In a water-jet cutting valve a needle shuts off pure water at 3,800 bar, and this is the piece it closes on. It lies in a 9 mm bore whose flat floor, the datum, has a 2 mm water hole in its middle. A nozzle tube with a 5.5 mm end land and 3.2 mm bore presses it against that floor from 5 mm away, with 10 kN. The needle comes through the water hole: 1.5 mm in diameter, with a 60° point and a spring force of up to 1,650 N. Downstream a 0.2 mm orifice sets the flow. It must be a loose piece that can be changed when worn; 300 a year go into new valves.

Two contacts decide this piece. The first is the needle. The seat has a 60° cone from 1.4 down to 0.8 mm, so 1,650 N falls on 1.04 mm² when no water pushes back: 1,590 MPa. Soft stainless would be crushed, so it is 420, hardened to 52 HRC, and the cone is lapped with its own needle.

The second is the joint to the floor. Across the whole 8.9 mm face, 10 kN would press with only 170 MPa, less than the water's 380, and leak. A raised land of 5 mm diameter brings that to about 600 MPa.

The seat is turned from bar, hardened, then ground on both faces to 5 mm. The outside leaves 0.05 mm all round in the bore, so it drops in and out for a change.

The 0.8 mm bore has 16 times the orifice's area, so the orifice and not the seat controls the flow.

The model, in build123d:

```python
"""Valve seat. The bore's floor, the datum, is at z = -31; the seat lies below it, and the nozzle tube bears on it at z = -36."""

import math
from build123d import *

def cut_away(*solids):
    add(list(solids), mode=Mode.SUBTRACT)


def machine(cuts):
    cut_away(*[solid for cut in cuts for solid in cut.solids()])


SEAT_TOP = -31
SEAT_D = 9
SEAT_THICK = 5
SEAT_BORE = 0.8
SEAT_CONE = 1.4
SEAT_LAND = 5
NOZZLE_TOP = SEAT_TOP - SEAT_THICK


def cone_deep(d):
    """Of a 60 degree cone that is d across."""
    return d / 2 * math.sqrt(3)


SEAT = [(SEAT_BORE / 2, NOZZLE_TOP), (SEAT_D / 2 - 0.05, NOZZLE_TOP), (SEAT_D / 2 - 0.05, SEAT_TOP - 1), (SEAT_LAND / 2, SEAT_TOP - 0.2), (SEAT_LAND / 2, SEAT_TOP),
        (SEAT_CONE / 2, SEAT_TOP), (SEAT_BORE / 2, SEAT_TOP - cone_deep(SEAT_CONE - SEAT_BORE))]
profile = SEAT
cuts = ()

with BuildPart() as piece:
    with BuildSketch(Plane.XZ):
        Polygon(*profile, align=None)
    revolve(axis=Axis.Z)
    if cuts:
        machine(cuts)

result = piece.part
```
